In a humanoid's waist this part joins two upright cheeks and carries the drive that twists the chest above. Heights count from the face on which the drive bears from below: the drive is 60 mm across, with eight M3 screws on a 54 mm circle, one of them straight toward each cheek, and a 42 mm bearing that stands 2 mm up; its hub turns in the middle with a ring magnet 37 mm across, and beside that goes an angle sensor 4.8 mm wide and 2.6 high; the chest's deck turns from 7 mm up, and has a curved track in its underside, 4 mm wide and 2.5 deep, at 21.5 mm from the axis, whose round ends are centred 70.3 degrees to each side of its middle. With the chest straight, that middle lies 42.5 degrees from straight back, toward the robot's right. The cheeks stand on a pin 64 mm below the drive's face, about which they tilt sideways; they are 48 mm wide with inner faces 69 mm apart, and each has four M3 holes at 2.4 mm, 5.5 and 12.5 mm to each side of its middle, and two 4 mm dowel holes at 2 mm, 39 mm apart. Peak torque is 27 N m in twist, 46 forward or back, which the two cheeks share, and 30 sideways, which one cheek may take alone; all three may come at once; the twist must stop by itself at 61 degrees each way. Five are made a year.

The deck turns 7 mm above the drive's face, so the plate can be 6 mm thick at most with a safe gap. But a 4 mm dowel at a height of 2 mm needs metal below it. So the two ends that meet the cheeks reach 2 mm further down, cut round to clear the drive. They are 8 mm thick there, with 2 mm on each side of a dowel.

If one cheek takes all 30 N m, its dowels carry 30 / 0.039 = 770 N each. The 46 N m pull one cheek up and press the other down with 46 / 0.069 = 670 N, or 330 N on each dowel, and the twist pushes each cheek sideways with 27 / 0.069 = 390 N, or 200 N on each dowel. The pin takes that push 66 mm below the dowels, which adds 390 x 0.066 / 0.039 = 660 N up or down on each. Together that is 1.78 kN at most, or 1780 / (4 x 5) = 89 MPa on the hole. 6061 is ample. The plate is milled from the solid, with round flanks that follow the drive.

The stop is a curved lug on top, 3.5 mm wide and 3 high, with round ends centred 20 degrees apart. It enters the deck's track by 2 mm, and its ends meet those of the track at 61 degrees. At 27 N m it is pushed with 1.26 kN, 35 MPa in shear. The screw heads are sunk, and a groove holds the angle sensor beside the hub.

The part in FreeCAD (millimetres):

```python
"""Waist yaw plate."""

import math
import FreeCAD as App
import Part
from FreeCAD import Vector

STOP_LUG_R, STOP_LUG_AT, STOP_LUG_HALF = 21.5, -25, 10  # its middle from the unit's x, and half its length, in degrees
STOP_LUG_W = 3.5
STOP_LUG_H = 3
DOWEL_FIT = 0.02  # the reamer for a pressed m6 dowel is so much under its size
LEAD_IN = 0.3
M3_PITCH, M3_CLEAR, M3_HEAD = 0.5, 3.4, 5.5
BEARING_OUTSIDE = 42  # 6806
LARGE_D, LARGE_CIRCLE, LARGE_BOLTS = 60, 54, 8  # size 17 flat strain wave set
WALL = 6
BEARING_TOP = 2
SENSOR_Z, SENSOR_W = 3.2, 5  # the hub sensor's groove in the link's wall
WAIST_CHEEK, WAIST_YAW_FACE, WAIST_HALF = 34.5, 64, 24
ORIGIN = (0, 0)
UP = Vector(0, 0, 1)


def polar(r, angle, about=ORIGIN):
    return about[0] + r * math.cos(math.radians(angle)), about[1] + r * math.sin(math.radians(angle))


def circle_of(d, count, start=0):
    return [polar(d / 2, start + 360 * k / count) for k in range(count)]


def arc(*points):
    return Part.Arc(*(Vector(*p, 0) for p in points)).toShape()


def hull(*circles):
    """What a taut band encloses, led anticlockwise round circles (u, v, r); r = 0 is a corner, a negative r a hollow."""
    pairs = list(zip(circles, circles[1:] + circles[:1]))
    normals = [math.degrees(math.atan2(b[1] - a[1], b[0] - a[0]) - math.acos((a[2] - b[2]) / math.hypot(b[0] - a[0], b[1] - a[1]))) for a, b in pairs]
    edges = []
    for k, (a, b) in enumerate(pairs):
        if a[2]:
            wrap = (normals[k] - normals[k - 1]) % 360 - (360 if a[2] < 0 else 0)
            edges.append(arc(*(polar(a[2], normals[k - 1] + wrap * t, a) for t in (0, 0.5, 1))))
        start, end = polar(a[2], normals[k], a), polar(b[2], normals[k], b)
        edges.append(Part.LineSegment(Vector(*start, 0), Vector(*end, 0)).toShape())
    return Part.Face(Part.Wire(edges))


def arc_slot(r, middle, half, width):
    """A slot round the origin, whose ends lie so many degrees to each side of its middle."""
    edges = []
    for s in (1, -1):
        end = middle + s * half
        edges.append(arc(*(polar(r + s * width / 2, middle + s * k * half) for k in (-1, 0, 1))))
        # each end runs on from the arc before it
        edges.append(arc(*(polar(s * width / 2, end + k, polar(r, end)) for k in (0, s * 90, 180)))
                     if s == 1 else
                     arc(*(polar(width / 2, end + k, polar(r, end)) for k in (180, 270, 360))))
    return Part.Face(Part.Wire(edges))


def unit_seat():
    """In a link's wall: the register for the output bearing, the way for the hub, the bolt circle, and the groove for an axis's hub sensor."""
    z = WAIST_YAW_FACE
    r = BEARING_OUTSIDE / 2
    depth = BEARING_TOP + 0.1
    tools = [
        Part.makeCone(r + LEAD_IN, r, LEAD_IN, Vector(0, 0, z)),
        Part.makeCylinder(r, depth - LEAD_IN, Vector(0, 0, z + LEAD_IN)),
        Part.makeCylinder(r - 1.5, WALL - depth, Vector(0, 0, z + depth)),
    ]
    seat = WALL - 3.2
    for x, y in circle_of(LARGE_CIRCLE, LARGE_BOLTS, 180 / LARGE_BOLTS + 157.5):
        tools.append(Part.makeCylinder(M3_CLEAR / 2, seat, Vector(x, y, z)))
        tools.append(Part.makeCylinder((M3_HEAD + 0.5) / 2, 3.2, Vector(x, y, z + seat)))
    groove = Part.makeBox(36, SENSOR_W, WALL - SENSOR_Z, Vector(0, -SENSOR_W / 2, z + SENSOR_Z))
    groove.rotate(Vector(0, 0, 0), UP, 157.5)
    return tools + [groove]


def stop_lug():
    lug = arc_slot(STOP_LUG_R, STOP_LUG_AT + 157.5, STOP_LUG_HALF, STOP_LUG_W).extrude(UP * STOP_LUG_H)
    lug.translate(Vector(0, 0, WAIST_YAW_FACE + WALL))
    return lug


def waist_cheek_screws(side):
    """Tapped holes, blind with room for the tap's lead."""
    inward = Vector(0, -side, 0)
    thread_end = 8 - 2.8 + 1.6 * M3_PITCH
    floor = thread_end + 1.6 * M3_PITCH
    core = (3 - M3_PITCH) / 2
    tools = []
    for x in (-12.5, -5.5, 5.5, 12.5):
        mouth = Vector(x, side * WAIST_CHEEK, WAIST_YAW_FACE + 2.4)
        tools += [
            Part.makeCylinder(1.5, thread_end, mouth, inward),
            Part.makeCylinder(core, floor - thread_end, mouth + inward * thread_end, inward),
            Part.makeCone(core, 0, core * math.tan(math.radians(20)), mouth + inward * floor, inward),
        ]
    return tools


def waist_cheek_dowels(side):
    inward = Vector(0, -side, 0)
    r = (4 - DOWEL_FIT) / 2
    tools = []
    for x in (-19.5, 19.5):
        mouth = Vector(x, side * WAIST_CHEEK, WAIST_YAW_FACE + 2)
        tools += [
            Part.makeCone(r + LEAD_IN, r, LEAD_IN, mouth, inward),
            Part.makeCylinder(r, 5 + 0.5 - LEAD_IN, mouth + inward * LEAD_IN, inward),
        ]
    return tools


def make_waist_yaw_plate():
    """Carries the yaw unit between the two cheeks; its ends take their screws and dowels, and are thicker below the dowels.

    The face on which the drive bears is at z = 64; x is the robot's left, y its back.
    """
    x, y, r = WAIST_HALF, WAIST_CHEEK, LARGE_D / 2 + 1
    part = hull((-x, y, 0), (0, 0, r), (-x, -y, 0), (x, -y, 0), (0, 0, r), (x, y, 0)).extrude(UP * WALL)
    part.translate(Vector(0, 0, WAIST_YAW_FACE))
    room = Part.makeCylinder((LARGE_D + 1) / 2, 2, Vector(0, 0, WAIST_YAW_FACE - 2))
    for low in (25.5, -y):
        end = Part.makeBox(2 * x, y - 25.5, 2, Vector(-x, low, WAIST_YAW_FACE - 2))
        part = part.fuse(end.cut(room))
    part = part.removeSplitter()
    for tool in unit_seat():
        part = part.cut(tool)
    part = part.fuse(stop_lug())
    for side in (1, -1):
        for tool in waist_cheek_screws(side) + waist_cheek_dowels(side):
            part = part.cut(tool)
    return part.removeSplitter()


result = make_waist_yaw_plate()
Part.show(result)
```
